It joins a wrist gear's output to the next link of a robot arm. Zero is the face of that link's socket; plus is toward the gear.

- Link: 67 mm socket, 8.8 mm deep, with a 73 mm face. Six radial M3 countersunk screws at −3.6 mm, the first at 30°; a notch at 0°, 3.05 mm wide and 4.5 mm deep from the face, sets the angle.
- Gear: output face at +4 mm, with a 50 mm ring to be centred and eight M3 threads on a 44 mm circle, the first at 22.5°.
- Shaft seal: 20 mm outside, 3 mm wide, starting at +4 mm.
- Wire tube: an 11.04 mm press seat 5.5 mm long, from +1 to −4.5 mm, where its head stops.
- The gear end turns inside a 70.4 mm bore.
- Torque: up to 36 N m when the brake slips.
- Quantity: 8,000 a year.

Gear, seal, tube and socket all have to share one axis, which makes this a lathe job, in 6061-T6.

A 66.88 mm spigot enters the socket by 7.8 mm, and a 69.4 mm collar stops on its face, 0.5 mm clear of the bore it turns in. The spigot's wall is 5.4 mm, so the radial M3 screws find a full thread; at 36 N m each carries 36 / 0.0335 / 6 = 180 N. A hole at 0° takes a press-fitted 3 mm pin for the notch.

On the gear's side a lip 2.5 mm high fits round the 50 mm ring and centres it. The disc between is 4 mm thick. Behind it a pocket is milled round the middle boss for the heads of the eight gear screws. With about 1.8 kN in each, friction holds 8 × 1,800 × 0.15 × 0.022 = 47.5 N m, so they aren't loaded in shear. The boss keeps the seal's seat and an 11 mm hole for the tube in line.

CAD program (CadQuery, mm):

```python
"""Small output flange."""

import cadquery as cq

CLEAR = {2: 2.2, 2.5: 2.9, 3: 3.4, 4: 4.5, 6: 6.6, 8: 8.5}
LEAD = 0.5  # lead-in chamfer
EDGE = 0.3  # broken edge
TIGHT = 0.015  # on the radius of a press fit
SLIDE_RING = 0.5
FLAT_RING = 1
SEAM_PLAY = 0.06

# dowel pins that clock seams, tubes and force sensor
key_d, key_length, key_z = 3, 8, 2.5

# The seam
seam_r, band, screw_z = 38, 7.8, 3.6
socket_r, hollow_r = 33.5, 28
screw_d, screw_length = 3, 8
sunk, screw_count = 0.1, 6
band_r = seam_r - SLIDE_RING - FLAT_RING
collar_r, pin_r = socket_r + 1.2, band_r - 0.5
spigot_r = socket_r - SEAM_PLAY

# The flange
spline_r, spline_pcr, spline_screw, spline_count = 25, 22, 3, 8
flange, tube_boss = 4, 4.5
nose_seal = (14, 20, 3)
tube_body_r = 5.4
tube_seat_r = tube_body_r + 0.1

# z = 0 is the collar. The lip on top centres the circular spline; the boss holds the rotor's nose seal and the wire tube.
top, end = flange, -tube_boss
seal_r, floor = nose_seal[1] / 2, top - nose_seal[2]
lip_r, lip_top = spline_r + 2, top + 2.5

# From the inside of a spigot's tip round to the collar that the socket's face stops on.
spigot_outline = [
    (hollow_r, -band + EDGE), (hollow_r + EDGE, -band),
    (spigot_r - LEAD, -band), (spigot_r, -band + LEAD),
    (spigot_r, 0), (collar_r, 0),
]
output_flange_outline = [
    *spigot_outline,
    (collar_r, top - EDGE), (collar_r - EDGE, top),
    (lip_r, top),
    (lip_r, lip_top - EDGE), (lip_r - EDGE, lip_top),
    (spline_r + EDGE, lip_top), (spline_r, lip_top - EDGE),
    (spline_r, top),
    (seal_r + EDGE, top), (seal_r, top - EDGE),
    (seal_r, floor), (tube_seat_r, floor),
    (tube_seat_r, end + 0.2), (tube_seat_r + 0.2, end),
    (hollow_r, end),
]
piece = cq.Workplane("XZ").polyline(output_flange_outline).close().revolve(360, (0, 0), (0, 1))

# Where a seam's screw heads lie; z = 0 is the socket's face.
screw_hole = (
    cq.Workplane("YZ", origin=(band_r - sunk, 0, -screw_z))
    .circle(screw_d / 2)
    .extrude(-(screw_length + 1))
)
for k in range(screw_count):
    piece = piece.cut(screw_hole.rotate((0, 0, 0), (0, 0, 1), (180 + 360 * k) / screw_count))

# Where the outer end of a spigot's pin lies.
pin_hole = (
    cq.Workplane("YZ", origin=(pin_r, 0, -key_z))
    .circle(key_d / 2 - TIGHT)
    .extrude(-(key_length + 3))
)
piece = piece.cut(pin_hole)

# The pocket round the boss, in which the screws' heads lie.
flange_pocket = (
    cq.Workplane("XY", origin=(0, 0, end))
    .circle(hollow_r)
    .circle(seal_r + 2.5)
    .extrude(tube_boss)
)
piece = piece.cut(flange_pocket)

spline_holes = (
    cq.Workplane("XY")
    .polarArray(spline_pcr, 180 / spline_count, 360, spline_count)
    .circle(CLEAR[spline_screw] / 2)
    .extrude(flange)
)
result = piece.cut(spline_holes)
```
